A 7 kg battery in a test rover is held down by two flat metal straps, each 30 mm wide. The straps are screwed down hard to their tray, which leaves a gap of 4.4 mm between strap and battery top. I need something in that gap so that the battery can't rattle when the rover drops off a stone.

There are two places on each strap, 69 mm to either side of its middle. The battery's flat top reaches 87 mm to either side, and its terminals lie outside the straps. Tray and straps already hold the battery sideways. The battery's height varies a little from one to the next, and its case is plastic. Eight a year, indoors.

The gap is fixed and the battery's height is not, so the filler has to be soft and thicker than the gap. I use 6 mm foam sheet. Screwing the strap down squeezes it to 4.4 mm, about a quarter of its thickness, so it still presses if a battery is slightly low and still gives if one is high. Rubber of the same thickness would load the plastic case far more for the same squeeze.

The pad is 30 mm square, as wide as the strap, with 2 mm corners that are less likely to peel. At 69 mm from the middle it ends at 84 mm, still on the battery's flat top. It is stuck to the strap, so it comes away with it when the battery is changed.

Laser cutting needs no tool for eight pieces. The foam's grade, and how far it takes a set, must be tried.

The model, in CadQuery:

```python
"""Battery pad."""

import cadquery as cq

PAD_T = 6
BATTERY_STRAP_W = 30

result = (
    cq.Workplane("XY")
    .rect(BATTERY_STRAP_W, BATTERY_STRAP_W)
    .extrude(PAD_T)
    .edges("|Z")
    .fillet(2)
)
```
